Above a robot's forearm, a bridge runs up and down between a lifting screw and the tool shaft. It must be covered so that no finger or sleeve gets in.

Datum: tool shaft axis on the forearm's roof, x forward.

- The bridge is 52 mm wide, from x = -102 to 23, and its top rises to 266 mm. It must keep 2 mm clear.
- The ball nut on it, at x = -78, rises to 281 mm, the screw to 287 mm, and the shaft's end to 273 mm.
- Around the shaft, a fixed motor 65 mm across stands 22 mm out of an 86 mm round opening in the roof. Its plug, 15 mm wide at x = 0, reaches out to y = -41.5 and up to 17 mm.
- Two fixed rails offer M4 threads facing outward at y = ±42.8, x = -92 and -50, 6 mm up.
- Room: x from -120 to 70, 108 mm wide, 330 mm high.
- It is lifted off for greasing, and carries no load.
- 1,000 a year, visible, light in colour.

A deep, visible shell at 1,000 a year suits injection moulding in ABS. The wall is 2.8 mm. The cover is 296 mm high, which leaves 6 mm over the screw.

On so deep a part, draft takes room. I use 0.6°, which draws each wall in by 3.1 mm at the top. Behind the raised bridge 3.4 mm remain; with 1° it would be only 1.6 mm, under the 2 mm asked.

The shape follows what moves inside: a high rear band, 92 mm wide, over screw and nut, and a lower nose that leans back over the shaft.

Inside, the flanks stand 43.2 mm from the middle, 0.4 mm off the rails, so the screws hardly bend them. The four cross holes are drilled after moulding, which saves two slides in the tool.

CAD program (CadQuery, mm):

```python
"""Tall cover."""

import math
import cadquery as cq

CLEAR = {3: 3.4, 4: 4.5, 5: 5.5, 6: 6.6, 8: 9, 10: 11, 12: 13.5, 32: 32.4}
OUTER_Z = 311
OUTER_HEIGHT = 68
HEIGHT = 675
COVER_H, COVER_W, COVER_WALL, COVER_DRAFT = HEIGHT - OUTER_Z - OUTER_HEIGHT, 92, 2.8, 0.6
COVER_REAR, COVER_STEP_X, COVER_STEP, COVER_SKIRT_H, COVER_R, COVER_EDGE_R = -110, -48, 2, 22, 7, 5
NOSE_FRONT, NOSE_MIDDLE, NOSE_TOP, NOSE_BOW, NOSE_R = 48, 42, 30, 9, 14
NOSE_DROP, NOSE_SLOPE = 13, 7  # its roof lies lower than the rear band, and falls forward
SKIRT_SWEEP = [(10, COVER_SKIRT_H), (-28, 27), (-46, 35), (-57, 52)]  # the skirt's edge rises and blends into the rear band
BACK_W, BACK_RIM, BACK_STEP = 74, 11, 1
RAIL_W = 12
RAIL_X = -71
COVER_BOLTS = [(RAIL_X - 21, RAIL_W / 2), (RAIL_X + 21, RAIL_W / 2)]


def nose_outline(tip, half, r):
    """Plan of the cover's front: straight flanks and a bowed face. It starts inside the rear band."""
    root = (COVER_REAR + COVER_STEP_X) / 2
    outline = (
        cq.Workplane("XY")
        .moveTo(tip - NOSE_BOW, half)
        .lineTo(root, half)
        .lineTo(root, -half)
        .lineTo(tip - NOSE_BOW, -half)
        .threePointArc((tip, 0), (tip - NOSE_BOW, half))
        .close()
        .val()
    )
    return cq.Sketch().face(outline).vertices(">X").fillet(r).reset()


def cover_skirt(inset):
    start, *blend = [(x - inset, z - inset) for x, z in SKIRT_SWEEP]
    top = blend[-1][1]
    outline = nose_outline(NOSE_FRONT + COVER_STEP - inset, COVER_W / 2 - inset, NOSE_R + COVER_STEP - inset)
    above = (
        cq.Workplane("XZ")
        .moveTo(*blend[-1])
        .lineTo(COVER_W, top)
        .lineTo(COVER_W, start[1])
        .lineTo(*start)
        .lineTo(*blend[0])
        .threePointArc(blend[1], blend[2])
        .close()
        .extrude(COVER_W, both=True)
    )
    return cq.Workplane("XY").placeSketch(outline).extrude(top, taper=COVER_DRAFT).cut(above)


def cover_body(inset):
    lean, nose_h = math.tan(math.radians(COVER_DRAFT)), COVER_H - NOSE_DROP - inset
    rows = [(0, NOSE_FRONT, 0), (COVER_H / 2, NOSE_MIDDLE, 0), (nose_h, NOSE_TOP, NOSE_SLOPE)]
    sections = [
        nose_outline(tip - inset, COVER_W / 2 - COVER_STEP - inset - lean * z, NOSE_R - inset)
        .faces()
        .val()
        .outerWire()
        .moved(cq.Location((0, 0, z), (0, slope, 0)))
        for z, tip, slope in rows
    ]
    nose = (
        cq.Workplane(obj=cq.Solid.makeLoft(sections))
        .faces(">Z")
        .edges("not <X")
        .fillet(COVER_EDGE_R - inset)
    )
    band = (
        cq.Sketch()
        .rect(COVER_STEP_X - COVER_REAR - 2 * inset, COVER_W - 2 * inset)
        .vertices("<X")
        .fillet(COVER_R - inset / 2)
        .reset()
        .vertices(">X")
        .chamfer(COVER_R - inset / 2)
        .reset()
        .moved(cq.Location(((COVER_REAR + COVER_STEP_X) / 2, 0, 0)))
    )
    back = (
        cq.Workplane("XY")
        .moveTo(COVER_REAR - BACK_STEP + inset, 0)
        .rect(BACK_RIM, BACK_W - 2 * inset, centered=(False, True))
        .extrude(COVER_H - BACK_RIM - inset, taper=COVER_DRAFT)
    )
    return (
        cq.Workplane("XY")
        .placeSketch(band)
        .extrude(COVER_H - inset, taper=COVER_DRAFT)
        .faces(">Z")
        .edges()
        .fillet(COVER_EDGE_R - 1.5 - inset)
        .union(back)
        .union(cover_skirt(inset))
        .union(nose)
    )


bolts = cq.Workplane("XZ").pushPoints(COVER_BOLTS).circle(CLEAR[4] / 2).extrude(COVER_W, both=True)

result = cover_body(0).cut(cover_body(COVER_WALL)).cut(bolts)
```
